Carries a lathe's spindle cartridge above the bed. Datum: the spindle's axis at the front face; distances run rearward.

- Cartridge: 200 mm diameter, 277 mm long, pushed in from the front; its flange takes eight M12 on 226 mm.
- Bed: flat pedestal 372.2 mm below the axis, 350 mm square. M16 threads 143 mm to each side, at 40, 88, 162 and 210 mm.
- Alignment: the headstock swings about a 16 mm pin at 15 mm, standing 20 mm high. A jack fork on the rear face, at 250 mm, needs two M8 threads, 26 mm to each side and 31 mm above the pedestal.
- Encoder bracket: two M8 on the rear face, 50 mm apart, 180 mm below the axis.
- Load: 4 kN in any direction, up to 418 mm ahead of the front face.
- Bearing heat at 4,000 rpm; flood coolant.
- 300 a year.

The cut acts far from the foot, so the part must be stiff without being solid. It is sand cast in GJL-300: a barrel on a hollow foot, open below, with end walls of 30 mm.

The barrel is 30 mm thick round the 200 mm bore. Only the front 85 mm and the rear 65 mm are bored to size; between them the bore stays as cast, 4 mm larger in radius. The cartridge is thus held at two places far apart, and less is machined.

Seven fins, 20 mm thick, run round the barrel and down both sides. They brace it against the foot and give off bearing heat.

The foot is 336 mm wide. An upward cut loads the front screws most: 4 kN x 668 mm x 210 mm / 159,400 mm² = 3.5 kN each, little for M16. Side pockets let the screws in.

Their holes are 17.5 mm, so the headstock can swing 0.75 / 242 = 3 mrad about its pin. The sole is scraped.

The model, in build123d:

```python
"""Headstock. Its front face lies on z = 0."""

import math
from build123d import *

PITCH = {5: 0.8, 6: 1, 8: 1.25, 10: 1.5, 12: 1.75, 16: 2, 20: 2.5}
CORE = {5: 4.2, 6: 5, 8: 6.8, 10: 8.5, 12: 10.2, 16: 14, 20: 17.5}
CLEAR = {5: 5.5, 6: 6.6, 8: 9, 10: 11, 12: 13.5, 16: 17.5}
COUNTERBORE = {5: 10, 6: 11, 8: 14.5, 10: 17.5, 12: 20}
EDGE_BREAK = 0.5  # at 45 degrees, on the milled edges of large pieces that a hand meets
DRAFT = 1
PAD_FILLET = 3
PEDESTAL_TOP = 695
SLANT = 35
SLOPE_Y, SLOPE_Z = 90, 1021
SLIDE_TOP = 245
CENTRE_HEIGHT = 130
SPINDLE_V = 455
SPINDLE_N = SLIDE_TOP + CENTRE_HEIGHT
HEAD_LENGTH = 250
HEAD_TOP = 151
HEAD_CORNER = 46
HEAD_HALF, HEAD_FOOT_HALF, HEAD_SHOULDER, HEAD_BARREL = 138, 168, (38, -4), 130
FINS, FIN_THICK = 7, 20
HEAD_BEVEL = 1.5  # cast round the ends and the sole, so that milling leaves no square edge
HEAD_FOOT, HEAD_PAD, HEAD_BOLTS = 36, 4, [(side * 143, z) for side in (-1, 1) for z in (40, 88, 162, 210)]
HEAD_WAIST, HEAD_RAMP, HEAD_ROOM, HEAD_WALL, HEAD_RELIEF = 120, (-150, -210), 96, 30, (85, 185)
HEAD_POCKET_X, HEAD_POCKET_ROOF, HEAD_POCKETS_Z = 118, 30, ((18, 114), (136, 232))  # the roof follows the ramp, so that the wall is even
HEAD_PIN, HEAD_PINS_Z = (16, 40), (15, HEAD_LENGTH + 20)  # the pivot, and the pin that the jack screws bear on
JACK_LIFT = 2
JACK_BOLT = (26, 29)
JACK_GRIP = 23
ENCODER_BOLTS = (50, -180)  # pitch and height of the threads for the bracket of the buyer's encoder
SLEEVE_D = 200
SLEEVE_CIRCLE = 226
CUT = Mode.SUBTRACT


def slope(v, n, *radius):
    """y and z of a point given on the slope; a corner keeps its radius."""
    a = math.radians(SLANT)
    return SLOPE_Y + v * math.cos(a) + n * math.sin(a), SLOPE_Z - v * math.sin(a) + n * math.cos(a), *radius


def polar(radius, angle):
    return radius * math.cos(math.radians(angle)), radius * math.sin(math.radians(angle))


def lean(height, angle=DRAFT):
    """How far a drafted wall leans over its height."""
    return abs(height) * math.tan(math.radians(angle))


def circle_of(diameter, count, z=0, start=0):
    return [Pos(*polar(diameter / 2, start + 360 * k / count), z) for k in range(count)]


FLIP = Rot(180, 0, 0)
SPINDLE_Y, SPINDLE_Z = slope(SPINDLE_V, SPINDLE_N)
HEAD_HEIGHT = SPINDLE_Z - PEDESTAL_TOP
UPRIGHT = Rot(-90, 0, 0)  # turns z onto y


def block(x, y, z, radius=0, along=None):
    """A box between the limits x, y and z, with all edges rounded, or those along one axis."""
    with BuildPart() as box:
        with Locations((sum(x) / 2, sum(y) / 2, sum(z) / 2)):
            Box(abs(x[1] - x[0]), abs(y[1] - y[0]), abs(z[1] - z[0]))
        if radius:
            fillet(box.edges().filter_by(along) if along else box.edges(), radius)
    return box.part


def outline(points, radius=0):
    """A polygon; a third number after a corner is its own radius."""
    with BuildSketch() as shape:
        Polygon(*[p[:2] for p in points], align=None)
        for p in points:
            if r := p[2] if len(p) > 2 else radius:
                fillet(shape.vertices().sort_by_distance((*p[:2], 0))[0], r)
    return shape.sketch


def prism(axis, span, points, radius=0):
    """An outline drawn along "x" (points are y, z), "y" (x, z) or "z" (x, y)."""
    plane = {"x": Plane.YZ.offset(span[0]), "y": Plane.XZ.offset(-span[1]), "z": Plane.XY.offset(span[0])}[axis]
    with BuildPart() as bar:
        with BuildSketch(plane):
            add(outline(points, radius))
        extrude(amount=span[1] - span[0])
    return bar.part


def arris(corner, across, up):
    """The section that breaks a square edge; the metal lies toward the signs across and up."""
    return [(corner[0] + across * a, corner[1] + up * b) for a, b in ((EDGE_BREAK + 1, -1), (-1, EDGE_BREAK + 1), (-1, -1))]


def edges_within(part, x=None, y=None, z=None):
    """The edges that lie between these limits; a single number is a plane."""
    def inside(edge):
        box = edge.bounding_box()
        spans = [(limits if isinstance(limits, (tuple, list)) else [limits], low, high) for limits, low, high in zip((x, y, z), box.min, box.max) if limits is not None]
        return all(min(limits) - 0.01 < low and high < max(limits) + 0.01 for limits, low, high in spans)

    return part.edges().filter_by(inside)


def turned(points):
    """A profile of radius and z, revolved about z."""
    with BuildPart() as body:
        with BuildSketch(Plane.XZ):
            add(outline(points))
        revolve(axis=Axis.Z)
    return body.part


def oblong(x, y):
    return [(x[0], y[0]), (x[1], y[0]), (x[1], y[1]), (x[0], y[1])]


def both_sides(half):
    """An outline from its half on +x."""
    return half + [(-p[0], *p[1:]) for p in reversed(half) if p[0]]


def round_bar(diameter, z0, z1, mode=Mode.ADD):
    with Locations((0, 0, (z0 + z1) / 2)):
        Cylinder(diameter / 2, abs(z1 - z0), mode=mode)


def bore(diameter, z0, z1):
    round_bar(diameter, z0, z1, CUT)


def rim(d, z0, z1, start=0, end=0):
    """Radius and z of one step of a profile, with its chamfers; in a bore these are negative."""
    r = d / 2
    return [*[(r - start, z0)] * bool(start), (r, z0 + abs(start)), (r, z1 - abs(end)), *[(r - end, z1)] * bool(end)]


def reamed(places, d, depth):
    """Flat-bottomed holes down -z of each place."""
    with Locations(*places):
        bore(d, -depth, 0)


def tapped(places, d, depth, core=None, run_out=None):
    """Blind threads down -z of each place, with the core hole and the drill's point below them."""
    r, end = (core or CORE[d]) / 2, depth + (run_out or 2 * PITCH[d])
    tool = turned([(0, 0), (d / 2, 0), (d / 2, -depth), (r, -depth), (r, -end), (0, -end - 0.6 * r)])
    with Locations(*places):
        add(tool, mode=CUT)


def countersunk(places, d):
    """Breaks the mouths of open holes."""
    r = d / 2 + EDGE_BREAK
    tool = turned([(0, 0), (r, 0), (r - 2, -2), (0, -2)])
    with Locations(*places):
        add(tool, mode=CUT)


def screw_holes(places, d, grip, sunk=0):
    """Clearance holes down -z from where the heads bear, and counterbores above."""
    with Locations(*places):
        bore(CLEAR[d], -grip, 0)
        if sunk:
            bore(COUNTERBORE[d], 0, sunk)


HEAD_PINS = [Pos(0, -HEAD_HEIGHT, z) * UPRIGHT for z in HEAD_PINS_Z]
HEADSTOCK_HEADS = [Pos(x, HEAD_FOOT - HEAD_HEIGHT, z) * UPRIGHT for x, z in HEAD_BOLTS]
HEAD_OUTLINE = both_sides([(HEAD_FOOT_HALF, -HEAD_HEIGHT), (HEAD_FOOT_HALF, HEAD_SHOULDER[1]), (HEAD_HALF, HEAD_SHOULDER[0], 6), (HEAD_HALF, HEAD_TOP - HEAD_CORNER), (HEAD_HALF - HEAD_CORNER, HEAD_TOP), (0, HEAD_TOP + lean(HEAD_HALF - HEAD_CORNER))])
JACK_BLOCK = Pos(0, JACK_LIFT - HEAD_HEIGHT, HEAD_LENGTH)
JACK_HEADS = [Pos(side * JACK_BOLT[0], JACK_BOLT[1], JACK_GRIP) for side in (-1, 1)]
HEAD_THREADS = [  # places, size, depth
    ([p * FLIP for p in circle_of(SLEEVE_CIRCLE, 8, 0, 22.5)], 12, 24),
    ([JACK_BLOCK * head * Pos(0, 0, -JACK_GRIP) for head in JACK_HEADS], 8, 19),
    ([Pos(*HEAD_OUTLINE[5], z) * UPRIGHT for z in (FIN_THICK / 2, HEAD_LENGTH - FIN_THICK / 2)], 10, 20),  # for lifting eyes
    ([Pos(side * ENCODER_BOLTS[0] / 2, ENCODER_BOLTS[1], HEAD_LENGTH) for side in (-1, 1)], 8, 16),
]
OPEN_HEAD_THREADS = HEAD_THREADS[2:]


def head_room(reach=20):
    """The cored foot, open below"""
    with BuildPart() as hollow:
        with BuildSketch(Plane.XY.offset(HEAD_WALL)) as section:
            add(outline(oblong((-HEAD_ROOM, HEAD_ROOM), (-HEAD_HEIGHT - reach, 0))))
            Circle(HEAD_BARREL, mode=CUT)
            fillet(section.vertices(), 12)
        extrude(amount=HEAD_LENGTH - 2 * HEAD_WALL)
        fillet(hollow.edges().filter_by(Axis.Z, reverse=True), 10)
    return hollow.part


def head_relief():
    """The bore stays as cast between the sleeve's two seats"""
    r, (start, end) = SLEEVE_D / 2, HEAD_RELIEF
    return turned([(0, start - 6), (r - 6, start - 6), (r + 4, start + 4, 6), (r + 4, end - 4, 6), (r - 6, end + 6), (0, end + 6)])


def head_recesses():
    """The gaps between the fins, which run round the barrel and down both sides, and the pockets of the bolts."""
    pitch, foot, out = (HEAD_LENGTH - FIN_THICK) / (FINS - 1), HEAD_FOOT - HEAD_HEIGHT, HEAD_FOOT_HALF + 32
    with BuildPart() as gap:
        with BuildSketch() as section:
            add(outline(both_sides([(HEAD_WAIST, 0), (HEAD_WAIST, HEAD_RAMP[0]), (out, HEAD_RAMP[1]), (out, out)])))
            Circle(HEAD_BARREL, mode=CUT)
            fillet(section.vertices(), 10)
        extrude(amount=pitch - FIN_THICK)
        fillet(gap.edges().filter_by(Axis.Z, reverse=True), 4)
    with BuildPart() as pockets:
        section = [(HEAD_POCKET_X, foot - HEAD_PAD), (out, foot - HEAD_PAD), (out, HEAD_RAMP[1] - HEAD_POCKET_ROOF), (HEAD_POCKET_X, HEAD_RAMP[0] - HEAD_POCKET_ROOF)]
        add([prism("z", span, section) for span in HEAD_POCKETS_Z])
        fillet(pockets.edges(), 6)
        mirror(about=Plane.YZ)
    with BuildPart() as recesses:
        with Locations(*[(0, 0, FIN_THICK + pitch * k) for k in range(FINS - 1)]):
            add(gap.part)
        add(pockets.part)
    return recesses.part


HEAD_BOLT_PADS = [(sorted((side * (HEAD_POCKET_X + 10), side * HEAD_FOOT_HALF)), (z0 + 9.5, z1 - 9.5)) for side in (-1, 1) for z0, z1 in HEAD_POCKETS_Z]  # x, z
HEAD_EDGES = [("z", z, arris((side * HEAD_FOOT_HALF, HEAD_FOOT - HEAD_HEIGHT), -side, -1)) for side in (-1, 1) for _, z in HEAD_BOLT_PADS[:2]]


def head_outside(foot=HEAD_FOOT):
    """The headstock without its hollows; it is parted on x = 0."""
    with BuildPart() as head:
        add(prism("z", (0, HEAD_LENGTH), HEAD_OUTLINE))
        chamfer(head.edges().filter_by(Plane.XY) + edges_within(head, y=-HEAD_HEIGHT).filter_by(Axis.Z), HEAD_BEVEL)
        add(head_recesses(), mode=CUT)
        add([block(x, (-HEAD_HEIGHT, foot - HEAD_HEIGHT), z) for x, z in HEAD_BOLT_PADS])
        fillet([edge for x, z in HEAD_BOLT_PADS for edge in edges_within(head, x, HEAD_FOOT - HEAD_PAD - HEAD_HEIGHT, z)], PAD_FILLET)
    return head.part


with BuildPart() as head:
    add(head_outside())
    add([head_room(), head_relief()], mode=CUT)
    add(turned([(0, 0), *rim(SLEEVE_D, 0, HEAD_LENGTH, -EDGE_BREAK, -EDGE_BREAK), (0, HEAD_LENGTH)]), mode=CUT)
    chamfer(edges_within(head, (-HEAD_ROOM, HEAD_ROOM), -HEAD_HEIGHT), EDGE_BREAK)
    add([prism(*edge) for edge in HEAD_EDGES], mode=CUT)
    for threads in HEAD_THREADS:
        tapped(*threads)
    for places, d, _ in OPEN_HEAD_THREADS:
        countersunk(places, d)
    screw_holes(HEADSTOCK_HEADS, 16, HEAD_FOOT)
    reamed([HEAD_PINS[0] * FLIP], HEAD_PIN[0], HEAD_PIN[1] / 2 + 2)

result = head.part
```
